- Sits inside the skirt of a pool cleaner's housing, over its drain windows. It keeps the filter bag off them and stops the bag's hem cord from leaving its groove in the bottom lid.
- Datum: the wall's inner face at mid-length; heights from the pool floor.
- Wall: six windows 30 × 16 mm, 36 mm apart, centred at height 41. The face falls away evenly from the middle, by 2.1 mm at 113 mm out.
- Three 2.9 mm thread-forming screws come through the wall at height 57, at 0 and ±72 mm, and reach 6.2 mm past the datum.
- The lid rises from below. Its groove ends at height 42, with the 5 mm cord centred 12.1 mm from the datum. Below that height, stay within 7.1 mm of the datum.
- The bag hangs 14 mm from the datum and is drawn down past the strip, full, at every emptying.
- Chlorinated water; 8,000 a year.

Two jobs pull against each other: something must overhang the cord, yet a full bag has to slide down past it. A rail 1.8 mm thick runs almost the whole length, 0.5 mm above the lid's groove, and reaches 13 mm from the wall, just past the cord's centre. Seven ribs carry it. Above the rail they slope from the wall out to 12.5 mm, so the bag rides over it; below, they stay within 7 mm and clear the lid.

Polypropylene stands chlorinated water and moulds well in thin ribs. The strip has its own windows, 28.5 × 16.5 mm, over those in the wall. The mould reaches through them to form the back of the rail, so no slide is needed; their edges lean 4° where the halves shut.

The back is a shallow V that follows the wall, so the strip is 1.4 mm thick in the middle and 3.5 mm at the ends. Three 7 mm bosses take the screws. Bare, they would stand in the bag's way: at height 60 each would end in a square shoulder 7 mm out, where the ribs' slope is only 2 mm out, and a full bag could hang up on it. So a ramp 8 mm wide leads from the strip's top edge to each boss's tip, and takes off the boss's upper corner. It leans 53° from the wall, 6 mm down for 8 mm out, so a bag drawn straight down slides over it up to a friction of 6/8 = 0.75. The top edge lies at height 64 for this: from 62 the ramp would lean 67° and hold the bag at a friction of 0.43. The same cut bevels the top edge.

The part in build123d (millimetres):

```python
"""Drain strip."""

import math
from functools import cache, partial
from build123d import *

WALL = 3
DRAFT, SHUT_OFF = 0.6, 4  # the lean of moulded walls, and of the edges along which a mould's halves shut on each other
RIB_FILLET = 0.6
PILOT, SMALL_PILOT = 3.1, 2.3  # for thread-forming screws 3.9 and 2.9
BOSS, SMALL_BOSS = 8.6, 7
SHELL_X, SHELL_WALLS = 121, (4.4, 2.2)  # wall in the middle and at the ends
DIRECTOR_H = 0.4
SHELL_END = SHELL_X - DIRECTOR_H
DRAIN_L, DRAIN_Z, DRAIN_H = 226, 41, 16
DRAIN_WINDOWS, DRAIN_PITCH = 6, 36
DRAIN_RIB_H, RAIL_H, RAIL_T, RAIL_GAP = 7, 13, 1.8, 0.5  # the drain strip's ribs and rail, from the wall, and the rail's room over the lid's groove
DRAIN_SCREWS, DRAIN_SCREW_Z = (-DRAIN_PITCH * 2, 0, DRAIN_PITCH * 2), 57
UPSTAND_Z = 42
XY, YZ, XZ = Plane.XY, Plane.YZ, Plane.XZ


def slope(degrees):
    return math.tan(math.radians(degrees))


def both(half):
    """An outline from its right half, listed upward."""
    return half + [(-p[0], *p[1:]) for p in reversed(half) if p[0]]


def box(u0, u1, v0, v1, r=0):
    return [(u0, v0, r), (u1, v0, r), (u1, v1, r), (u0, v1, r)]


def rect(width, height, r=0):
    return box(-width / 2, width / 2, -height / 2, height / 2, r)


def sketch(shape, inset=0.0):
    """A face from a diameter, or from corners (u, v, radius), with its edge moved inward by inset."""
    if isinstance(shape, Face):
        return shape
    if isinstance(shape, (int, float)):
        return Face(Wire.make_circle(shape / 2 - inset))
    if sum(a[0] * b[1] - b[0] * a[1] for a, b in zip(shape, shape[1:] + shape[:1])) < 0:
        shape = shape[::-1]
    points, corners = [Vector(p[0], p[1]) for p in shape], []
    for k, point in enumerate(points):
        come, go = (point - points[k - 1]).normalized(), (points[(k + 1) % len(points)] - point).normalized()
        bend = math.atan2(come.cross(go).Z, come.dot(go))
        side = math.copysign(1, bend)
        inward = Vector(-come.Y - go.Y, come.X + go.X).normalized()
        point += inward * (inset / math.cos(bend / 2))
        if len(shape[k]) > 2 and shape[k][2]:
            r = max(shape[k][2] - side * inset, 0.3)
            reach = r * math.tan(abs(bend) / 2)
            corners.append([point - come * reach, point + inward * (side * r * (1 / math.cos(bend / 2) - 1)), point + go * reach])
        else:
            corners.append([point])
    edges = []
    for corner, following in zip(corners, corners[1:] + corners[:1]):
        if len(corner) == 3:
            edges.append(Edge.make_three_point_arc(*corner))
        edges.append(Edge.make_line(corner[-1], following[0]))
    return Face(Wire(edges))


def pad(plane, shape, start, end, taper=0.0, inset=0.0, edge=0.0, root=0.0, at=((0, 0),), mode=Mode.ADD):
    """Extrudes a sketch from start to end along the plane's normal, narrowing by taper; edge rounds the far end, and root the corner with the wall that it stands on; at repeats it."""
    way = plane.z_dir * math.copysign(1, end - start)
    with BuildPart() as feature:
        extrude(plane.offset(start) * sketch(shape, inset), amount=abs(end - start), dir=way)
        if taper:
            draft([f for f in feature.faces() if abs(f.normal_at().dot(way)) < 0.5], Plane(plane.offset(start).origin, z_dir=way), taper)
        if edge:
            fillet(feature.faces().sort_by(Axis((0, 0, 0), way))[-1].edges(), edge)
        if root:
            foot = feature.faces().sort_by(Axis((0, 0, 0), way))[0].edges()
            extrude(plane.offset(start) * sketch(shape, inset - 2 * root), amount=WALL, dir=-way)
            fillet([e for e in feature.edges() if any((e.center() - f.center()).length < 0.01 for f in foot)], root)
            split(bisect_by=Plane(plane.offset(start).origin, z_dir=way))
    add([feature.part.moved(Location(plane.x_dir * u + plane.y_dir * v)) for u, v in at], mode=mode)


pocket = partial(pad, mode=Mode.SUBTRACT)
trim = partial(pad, mode=Mode.INTERSECT)


def pilot_holes(plane, at, mouth, floor, d=PILOT):
    """Drafted holes for thread-forming screws, of their size halfway down, with a lead-in."""
    pocket(plane, d, mouth, floor, DRAFT, -abs(floor - mouth) / 2 * slope(DRAFT), at=at)
    pocket(plane, d + 1.2, mouth, mouth + math.copysign(0.6, floor - mouth), 45, at=at)


def boss(plane, at, root, tip, d=BOSS, pilot=PILOT, depth=None):
    """Screw bosses with their pilot holes, which here go right through, as the screws enter from the back; the lead-in is at the tip."""
    pad(plane, d, root, tip, DRAFT, inset=-abs(tip - root) * slope(DRAFT), at=at)
    pilot_holes(plane, at, tip, tip - math.copysign(depth or tip - root, tip - root), pilot)


DRAIN_XS = [(k - (DRAIN_WINDOWS - 1) / 2) * DRAIN_PITCH for k in range(DRAIN_WINDOWS)]
DRAIN_HOLES = [(x, DRAIN_SCREW_Z) for x in DRAIN_SCREWS]
STRIP_WINDOW, STRIP_WINDOWS = rect(DRAIN_PITCH - 7.5, DRAIN_H + 0.5, 2), [(x, DRAIN_Z) for x in DRAIN_XS]
SHELL_DRAFT = math.degrees(math.atan((SHELL_WALLS[0] - SHELL_WALLS[1]) / SHELL_END))


@cache
def make_drain_strip():
    """Slotted strip inside the skirt, whose ribs keep the bag off the drain windows; x runs along the wall, y is the height from the pool floor, and z = 0 lies on the wall's inner face at mid-length.
    The ribs carry a rail that shuts the hem cord into the lid's groove, and slope so that a full bag slides out past it."""
    ribs, rail = [(x + DRAIN_PITCH / 2, 0) for x in [DRAIN_XS[0] - DRAIN_PITCH, *DRAIN_XS]], UPSTAND_Z + RAIL_GAP + RAIL_T / 2
    with BuildPart() as ribbing:
        pad(XY, box(-0.9, 0.9, DRAIN_Z - 9, DRAIN_SCREW_Z + 3), 1.4, RAIL_H, 1, at=ribs)
        trim(YZ, [(DRAIN_Z - 14, 0), (DRAIN_SCREW_Z + 6, 0), (rail, RAIL_H - 0.5), (rail, DRAIN_RIB_H)], -DRAIN_L, DRAIN_L)
    with BuildPart() as strip:
        pad(XY, box(-DRAIN_L / 2, DRAIN_L / 2, DRAIN_Z - 12, DRAIN_SCREW_Z + 7, 3), -2.5, 1.4, 1)
        pocket(XZ, both([(DRAIN_L, -5), (DRAIN_L, -DRAIN_L * slope(SHELL_DRAFT)), (0, 0)]), -100, 100)  # the back follows the wall's draft
        pad(XY, rect(DRAIN_L - 2, RAIL_T), 1.4, RAIL_H, DRAFT, edge=RIB_FILLET, at=[(0, rail)])
        pocket(XY, STRIP_WINDOW, -2.5, DRAIN_RIB_H, SHUT_OFF, at=STRIP_WINDOWS)
        add(ribbing.part)
        # ramps that lead a full bag over the bosses; one sloping cut shapes them, the bosses' upper corners and the strip's top edge
        pad(XY, box(-4, 4, DRAIN_SCREW_Z + 1, DRAIN_SCREW_Z + 7), 1.4, DRAIN_RIB_H, DRAFT, at=[(x, 0) for x in DRAIN_SCREWS])
        boss(XY, DRAIN_HOLES, 1.4, DRAIN_RIB_H, SMALL_BOSS, SMALL_PILOT, 9)
        pocket(YZ, [(DRAIN_SCREW_Z + 7.5, 0), (DRAIN_SCREW_Z + 7.5, DRAIN_RIB_H + 1), (DRAIN_SCREW_Z + 1.5, DRAIN_RIB_H + 1)], -DRAIN_L, DRAIN_L)
    return strip.part


result = make_drain_strip()
```
